Four of these blocks join the landing runners of a spraying drone to its legs, 80 a year. Each sits between two upright plates 31 mm apart and straddles a runner, a 25 mm round tube that lies parallel to the plates, midway between them. Heights are from the tube's axis: M3 bolts cross both plates at 0 and 18 mm, and the lower one also passes through a 3.4 mm hole in the tube. A level landing pushes the tube up with 405 N at each block, and in flight the runner must stay in. Nothing may reach below the tube's underside, at -12.5 mm, and along the tube there are 14 mm for the block. It works in spray and mud.

The landing load should go from the tube into solid metal, not into a bolt through a thin wall. The block is therefore an upside-down U, milled from 6061-T6 and anodised.

It is 31 mm wide, to fill the gap between the plates, and 12 mm thick along the tube. The 25.2 mm slot ends in a half round over the tube's top. With 0.2 mm of play the tube bears there on a strip about 2.6 mm wide and 12 mm long. Under 405 N that gives 16 MPa at most, so the tube isn't dented.

Above the tube the crown is 10.5 mm high, up to 23 mm. The upper bolt passes through it with more than 3 mm of metal above and below. The lower bolt crosses both 2.9 mm cheeks and the tube, and keeps the runner from dropping out or sliding.

The cheeks end at -11 mm, 1.5 mm above the tube's underside, so the block never meets the ground first. The open slot lets the block drop over the tube from above. At 25 mm it would have no play for tolerances and anodising, and might jam, so it is 25.2 mm wide. Its top stays at 12.5 mm, which keeps the tube's hole in line with the lower bolt.

The model, in OpenSCAD:

```openscad
// Skid saddle. Straddles a tube along x, between the tee plates: a landing bears on its crown, and a cross bolt keeps the skid in.

$fn = 96;
eps = 0.01;

TUBE_D = 25;
M3_CLEAR = 3.4;
LEAD_IN = 0.4;
CLAMP_H = 31;
SLOT_PLAY = 0.2;  // lets the block drop over the tube
// heights from the skid's axis
SKID_SADDLE_T = 12;
SKID_SADDLE_ZS = [-11, 23];
SKID_BOLT_ZS = [0, 18];

low = SKID_SADDLE_ZS[0];
high = SKID_SADDLE_ZS[1];
slot_r = (TUBE_D + SLOT_PLAY) / 2;

module block() {
    translate([0, (low + high) / 2])
        hull() {
            square([CLAMP_H, high - low - 2 * LEAD_IN], center = true);
            square([CLAMP_H - 2 * LEAD_IN, high - low], center = true);
        }
}

module slot() {
    hull()
        for (side = [-1, 1])
            translate([0, low + side * (-low - SLOT_PLAY / 2)])  // its top stays at TUBE_D / 2
                circle(r = slot_r);

    // lead-in at the mouth
    polygon([
        [-slot_r - LEAD_IN - eps, low - eps],
        [slot_r + LEAD_IN + eps, low - eps],
        [slot_r, low + LEAD_IN],
        [-slot_r, low + LEAD_IN]
    ]);
}

difference() {
    rotate([90, 0, 90])
        linear_extrude(height = SKID_SADDLE_T, center = true)
            difference() {
                block();
                slot();
            }

    for (z = SKID_BOLT_ZS)
        translate([0, 0, z])
            rotate([90, 0, 0])
                cylinder(h = CLAMP_H + 2 * eps, d = M3_CLEAR, center = true);
}
```
